The end shield closes a robot joint's motor and carries its rear bearing, drive board and brake. Sizes are from the joint axis, with z = 0 on the housing's face, up away from the motor.
- Housing: Ø80 bore; M3 on Ø91 at 30, 150, 210, 330°; Ø109 wall, ribs beyond y ±44.
- Bearing 6805, z −4.5 to 2.5, held both ways with snap ring SB 37.
- Windings below z −2.5.
- Board underside z 12.5; M3 studs, 6 long, on Ø100 at 45, 135, 225, 315, 341°.
- Two heat pads, 6 × 40, at radius 39, 90° and 270°, squeezed to 1.2.
- Brake bush Ø9 × 7, top z 6.7, radius 34.5 at 215°; 80 N sideways.
- Encoder bracket: seat z 14.6, radius 34.7 to 39.3 at 180°, heel outside; two M2 at ±4.
- Wires pass beyond x = 26, within y ±12.
- 7,500 a year.

Seven neighbours at different heights would mean long milling from solid. At 7,500 a year I die cast the shield in A380, so that posts, lands, boss and pedestal come in one shot, with 3° of draft. Sharp feet would start cracks in the casting and wear the die, so lands, boss and pedestal meet the web in radii of 1 mm. The posts' feet end 0.4 mm from the rim, which leaves room for a radius of 0.4 mm. Under the web, the lower end of the brake's boss runs into the spigot. The model leaves out the radii there, and the casting drawing must ask for 0.8 mm, as in the web's other corners.

The bearing's seat and the spigot in the housing are turned in one holding, because together they centre the rotor in the stator. A lip of about 1 mm stops the bearing's outer ring on one side, and a groove for the snap ring stops it on the other.

The web is 3 mm thick and stays 4 mm above the windings. The flange under the screws is 4.5 mm. The brake's boss is Ø14 above the web, which leaves 2.5 mm of aluminium round the bush's mouth, the end nearest the 80 N. A 1.6 mm hole vents its pocket.

The pedestal's top and back are milled, so the bracket's heel finds its distance from the axis. Two flats at y ±43.5 clear the housing's ribs, and a notch lets the wires through.

The model, in CadQuery:

```python
"""Large end shield. The program's z = 15 is the brief's z = 0, the housing's face; up is the same way."""

import cadquery as cq
from math import cos, radians, sin, tan

r = 58
post_circle, posts = 50, (45, 135, 225, 315)
stator_r = 40
stack, winding = (-13.5, 6.5), 6
bearing_d, bearing_width = 37, 7  # 6805
bore_groove, bore_ring = 38.2, (1.5, 2.3)  # snap ring SB 37, thickness and width
shield_r, shield_circle, shield_angles, flats, lead_notch = 54, 45.5, (30, 150, 210, 330), 43.5, (26, 12)
pin_circle, pin_angle, disc_r, head_angle = 34.5, 215, 25.4, 180
tie_post, land, land_circle, lands = 341, (6, 40), 39, (90, 270)

REGISTER = 1.5
CAST_STOCK = 0.5
SHIELD = 4.5
SHIELD_WEB = 3
NOTCH_CORNER = 4.5
SHIELD_DRAFT = 3
FOOT, POST_FOOT = 1, 0.4  # radii on the web; the posts' feet end 0.4 from the rim
POST_D = 6
POST_TAP = 7
PAD_ROOM = 1.2
PEDESTAL, PEDESTAL_AT, PEDESTAL_LIFT, PEDESTAL_THREAD = (4.6, 13), 5.9, 0.5, 4.5
GROOVE_PLAY = 0.1
END_PLAY = 0.05
GROOVE_LAND = 1.5
PIN_BUSH, PIN_POCKET, BRAKE_BOSS, BOSS_LIFT, PIN_VENT = 9, 7, 14, 2.2, 1.6
BOARD, BOARD_POST = 1.6, 8
HEAD = (11.7, 20.8, 7)
HEAD_BACK = 3
HEAD_OVERLAP = 3
BRACKET_LENGTH, BRACKET_SCREWS, HEEL = 21, 4, 1.5
SLIP = 0.04

# heights that follow from the stack
tube_top = stack[1] + winding + 1 + REGISTER
shield_top = tube_top + SHIELD
rear_bearing = shield_top - 2 - bearing_width
bore_ring_seat = rear_bearing - END_PLAY - bore_ring[0]
hub_foot = bore_ring_seat - GROOVE_LAND
board = shield_top + BOARD_POST
board_top = board + BOARD
head_circle = disc_r - HEAD_OVERLAP + HEAD[0] - HEAD_BACK

METRIC = {2: (0.4, 1.6, 2.4, 3.8, 1.5, 4.4), 3: (0.5, 2.5, 3.4, 5.5, 2.5, 6.2)}
DRILL_POINT = 0.3  # height of a 118 degree point, in diameters


def polar(r, angles):
    return [(r * cos(radians(a)), r * sin(radians(a))) for a in angles]


def turned(points):
    """A half section of (radius, z), revolved about z."""
    return cq.Workplane("XZ").polyline(points).close().revolve(360, (0, 0, 0), (0, 1, 0))


def level(z):
    """The workplane at height z that looks up."""
    return cq.Workplane("XY", origin=(0, 0, z))


def draft(depth):
    return abs(depth) * tan(radians(SHIELD_DRAFT))


def drafted_disc(point, d, depth):
    """A round boss that starts at the point with diameter d and widens, up or down, over the depth."""
    return cq.Solid.makeCone(d / 2, d / 2 + draft(depth), abs(depth), cq.Vector(*point), cq.Vector(0, 0, depth))


def drafted_pad(width, length, corner, depth):
    """A rounded rectangle at z = 0 that widens, up or down, over the depth."""
    grow = draft(depth)
    start = cq.Sketch().rect(width, length).vertices().fillet(corner)
    end = cq.Sketch().rect(width + 2 * grow, length + 2 * grow).vertices().fillet(corner + grow)
    return cq.Workplane("XY").placeSketch(start, end.moved(cq.Location((0, 0, depth)))).loft()


def pilot_depth(size, thread):
    return thread + 2 * METRIC[size][0]


def tapped(part, face, points, size, thread):
    """Blind threads, with the tap drill's hole and point beyond them."""
    core, deep = METRIC[size][1], pilot_depth(size, thread)
    hole = turned([(0, 0), (size / 2, 0), (size / 2, -thread), (core / 2, -thread), (core / 2, -deep),
                   (0, -deep - DRILL_POINT * core)]).val()
    return part.cut(face.pushPoints(points).eachpoint(lambda place: hole.moved(place), True))


post_places = polar(post_circle, [*posts, tie_post])
pin = polar(pin_circle, [pin_angle])
pedestal_face = cq.Plane(
    origin=(*polar(head_circle + PEDESTAL_AT, [head_angle])[0], board_top + PEDESTAL_LIFT),
    xDir=(*polar(1, [head_angle])[0], 0),
    normal=(0, 0, 1),
)


def shield_casting():
    """Bearing hub, web and spigot; on them the board's posts, two lands that take its heat, the brake's boss and the read heads' pedestal.
    The radii of 0.8 round the boss's lower end, under the web, are left out."""
    seat, spigot, foot = bearing_d / 2, stator_r, hub_foot - CAST_STOCK
    parting = rear_bearing + bearing_width - CAST_STOCK
    low, under, web, top = tube_top - REGISTER, tube_top - CAST_STOCK, shield_top - SHIELD_WEB, shield_top
    part = turned([(seat - 0.3, foot), (seat + 2.5, foot), (seat + 2.9, web), (spigot - 2.8, web), (spigot - 2.5, low), (spigot + 0.4, low),
                   (spigot + CAST_STOCK, under), (shield_r - 0.15, under), (shield_r, parting), (shield_r - 0.15, top),
                   (seat + 0.3, top), (seat - 1, top - 1.3), (seat - 1.2, parting), (seat - 0.7, parting)])
    part = part.edges(cq.selectors.BoxSelector((-r, -r, web - 0.1), (r, r, web + 0.1))).fillet(0.8)

    # The notch for the wires, and two flats that pass between the ribs of the housing's wall.
    x, half = lead_notch
    for depth in (SHIELD, -SHIELD):
        part = part.cut(drafted_pad(r - x, 2 * half, NOTCH_CORNER, depth).translate(((x + r) / 2, 0, parting)))
    flat = (
        cq.Workplane("YZ")
        .polyline([(flats, parting), (flats - draft(SHIELD), parting + SHIELD), (r, parting + SHIELD),
                   (r, parting - SHIELD), (flats - draft(SHIELD), parting - SHIELD)])
        .close()
        .extrude(r, both=True)
    )
    part = part.cut(flat).cut(flat.mirror("XZ"))

    part = part.union(drafted_disc((*pin[0], top + BOSS_LIFT), BRAKE_BOSS, -BOSS_LIFT))
    part = part.union(drafted_disc((*pin[0], low), PIN_BUSH + 1.5, web - low))
    for place in post_places:
        part = part.union(drafted_disc((*place, board + CAST_STOCK), POST_D, -BOARD_POST - CAST_STOCK))
    pad = drafted_pad(*land, 1, PAD_ROOM - BOARD_POST).translate((land_circle, 0, board - PAD_ROOM))
    for a in lands:
        part = part.union(pad.rotate((0, 0, 0), (0, 0, 1), a))
    crest = pedestal_face.origin.z + CAST_STOCK
    pedestal = (
        drafted_pad(PEDESTAL[0] + CAST_STOCK, PEDESTAL[1], 1, top - crest)
        .translate((head_circle + PEDESTAL_AT + CAST_STOCK / 2, 0, crest))
        .rotate((0, 0, 0), (0, 0, 1), head_angle)
    )
    part = part.union(pedestal)

    count = len(post_places)
    for feet, radius in ((slice(count), POST_FOOT), (slice(count, -1), FOOT)):
        # The web's top is the largest face. Its inner outlines, by length: posts, pedestal, boss, lands and, last, the bore, which stays as it is.
        web_top = max(part.faces().vals(), key=lambda face: face.Area())
        outlines = sorted(web_top.innerWires(), key=lambda wire: wire.Length())
        part = part.newObject([edge for foot in outlines[feet] for edge in foot.Edges()]).fillet(radius)
    return part


def shield_cuts():
    """Half sections turned in one holding: the bearing's seat, and the spigot with its flange."""
    seat, spigot, low, lip = bearing_d / 2, stator_r - SLIP / 2, tube_top - REGISTER, rear_bearing + bearing_width
    return ([(seat + 0.4, hub_foot), (seat, hub_foot + 0.4), (seat, lip), (seat - 2, lip)],
            [(spigot - 0.3, low), (spigot, low + 0.3), (spigot, tube_top), (shield_r + 0.5, tube_top)])


(bore, spigot), below = shield_cuts(), hub_foot - 1
boss = level(shield_top + BOSS_LIFT)

part = shield_casting().cut(
    turned([(0, below), (0, bore[-1][1]), *bore[::-1], (spigot[0][0], hub_foot), *spigot, (spigot[-1][0], below)])
)
# The rear bearing locates the rotor both ways: its outer ring lies between the shield's lip and the snap ring in this groove.
part = part.cut(level(bore_ring_seat).circle(bore_groove / 2).extrude(bore_ring[0] + GROOVE_PLAY))
part = (
    part.copyWorkplane(level(shield_top))
    .pushPoints(polar(shield_circle, shield_angles))
    .hole(METRIC[3][2], SHIELD)
    .copyWorkplane(level(board + CAST_STOCK))
    .pushPoints(post_places)
    .hole(POST_D + 1, CAST_STOCK)
)
part = tapped(part, level(board), post_places, 3, POST_TAP)
part = (
    part.copyWorkplane(boss)
    .pushPoints(pin)
    .hole(PIN_BUSH, PIN_POCKET)
    .copyWorkplane(boss)
    .pushPoints(pin)
    .hole(PIN_VENT, 2 * PIN_POCKET)
)
part = part.cut(cq.Workplane(pedestal_face).rect(2 * PEDESTAL[0], BRACKET_LENGTH).extrude(2 * CAST_STOCK))
# the face for the bracket's heel
part = part.cut(
    cq.Workplane(pedestal_face).center(PEDESTAL[0] / 2 + HEEL, 0).box(2 * HEEL, BRACKET_LENGTH, 2 * HEEL + 1)
)
part = tapped(part, cq.Workplane(pedestal_face), polar(BRACKET_SCREWS, (90, 270)), 2, PEDESTAL_THREAD)

result = part
```
